A pipetting robot carries a tube rack at the left end of its moving deck. This part holds down the rack's rear edge, so that a tip dragging in a tube can't lift it.

Measure from the left of two M3 tapped holes in the flat deck; the other is 76 mm to its right.

- The rack's rear face stands 46 ahead of the holes, from 9 left of the datum to 91 right of it, and its edge is 14 high.
- In the middle, tubes begin 8 ahead of that face. Only the rack's two rear corners can be held further in.
- Lifting force: 10 N.
- The rack is changed by hand, without tools.
- The deck's rear rim starts to bend 13 behind the holes. A plate begins 99 to the right.
- Splashes of buffer; wiped with alcohol.
- 150 a year.

The rack has to be pressed down from above at its rear edge and stay easy to remove. One strip of 1.5 mm 5052 with two opposite bends does both: a foot on the deck, a wall behind the rack and a lip over it. It is cut by laser, folded and anodised.

The lip's underside is 15 above the deck, 1 over the rack's edge. In the middle it reaches only 6.5 ahead of the wall, which keeps it off the tubes. At each end an ear reaches 13.5 and holds the corner.

The foot takes the bending. With 10 N at the ears, 52 mm ahead of the screw heads, the moment is 520 N mm. The foot is held only under the two 14 mm heads, so count 28 mm of width: that gives about 50 MPa. If one ear and one head take it all, it is about 100 MPa, still below the 160 MPa that 5052-H32 stands at the least before it yields. Two 3.4 holes take M3 thumb screws with 14 mm heads.

The part in FreeCAD (millimetres):

```python
"""Rack clip. X points right, Y back and Z up.

The finished part's origin is on the deck's top, 10 left of the left tapped hole and 59 ahead of it.
The sizes below are measured on the robot, where that hole is at (-235, -42, 105.5).
"""

import math

import FreeCAD as App
import Part
from FreeCAD import Vector

RIGHT, BACK, UP = Vector(1, 0, 0), Vector(0, 1, 0), Vector(0, 0, 1)
SHEET = 1.5  # thickness and inside bend radius
CLEARANCE = {2: 2.4, 2.5: 2.9, 3: 3.4, 4: 4.5, 5: 5.5}  # ISO 273 medium
DECK = dict(z=(102.5, 127), t=3)
DECK_TOP = DECK["z"][0] + DECK["t"]
RACK_CLIP = dict(x=(-245, -143), y=(-101, -32), z=(DECK_TOP, 122), wall=-86, ear=(5, 16), strip=8, screws=[(-235, -42), (-159, -42)])
THUMB_SCREW = dict(thread=3)
AXES = {"x": (BACK, UP, RIGHT), "z": (RIGHT, BACK, UP)}


def length(span):
    return span[1] - span[0]


def profile(axis, span, corners):
    """An outline extruded along an axis. A corner gives the other two coordinates, and a radius if it is round."""
    across, along, way = AXES[axis]
    points = [across * corner[0] + along * corner[1] + way * span[0] for corner in corners]
    starts, ends, arcs = [], [], []
    for k, point in enumerate(points):
        r = corners[k][2] if len(corners[k]) == 3 else 0
        if not r:
            starts.append(point)
            ends.append(point)
            arcs.append(None)
            continue
        before = (points[k - 1] - point).normalize()
        after = (points[(k + 1) % len(points)] - point).normalize()
        half = before.getAngle(after) / 2
        start = point + before * (r / math.tan(half))
        end = point + after * (r / math.tan(half))
        middle = point + (before + after).normalize() * (r / math.sin(half) - r)
        starts.append(start)
        ends.append(end)
        arcs.append(Part.Arc(start, middle, end).toShape())
    edges = []
    for k, end in enumerate(ends):
        if arcs[k]:
            edges.append(arcs[k])
        edges.append(Part.LineSegment(end, starts[(k + 1) % len(starts)]).toShape())
    return Part.Face(Part.Wire(edges)).extrude(way * length(span))


def folded(axis, span, line, t=SHEET, r=SHEET):
    """Sheet with square bends: one face follows the line, and the metal lies to its left."""
    points = [Vector(*point) for point in line]
    ways = [(b - a).normalize() for a, b in zip(points, points[1:])]
    lefts = [UP.cross(way) * t for way in ways]
    near, far = [line[0]], [tuple(points[0] + lefts[0])[:2]]
    for k, point in enumerate(points[1:-1]):
        to_left = ways[k].cross(ways[k + 1]).z > 0
        near.append((*tuple(point)[:2], r + t if to_left else r))
        far.append((*tuple(point + lefts[k] + lefts[k + 1])[:2], r if to_left else r + t))
    return profile(axis, span, [*near, line[-1], tuple(points[-1] + lefts[-1])[:2], *far[::-1]])


x, y, z = RACK_CLIP["x"], RACK_CLIP["y"], RACK_CLIP["z"]
wall, ear = RACK_CLIP["wall"], RACK_CLIP["ear"]
root = wall - RACK_CLIP["strip"]

clip = folded("x", x, [(y[0], z[1] - SHEET), (wall - SHEET, z[1] - SHEET), (wall - SHEET, z[0]), (y[1], z[0])])
clip = clip.cut(profile("z", (z[1] - SHEET, z[1]), [(x[0] + ear[0], y[0]), (x[0] + ear[1], root), (x[1] - ear[1], root), (x[1] - ear[0], y[0])]))
for screw in RACK_CLIP["screws"]:
    clip = clip.cut(Part.makeCylinder(CLEARANCE[THUMB_SCREW["thread"]] / 2, SHEET, Vector(*screw, z[0]), UP))

result = clip.translated(Vector(-x[0], -y[0], -z[0]))
Part.show(result)
```
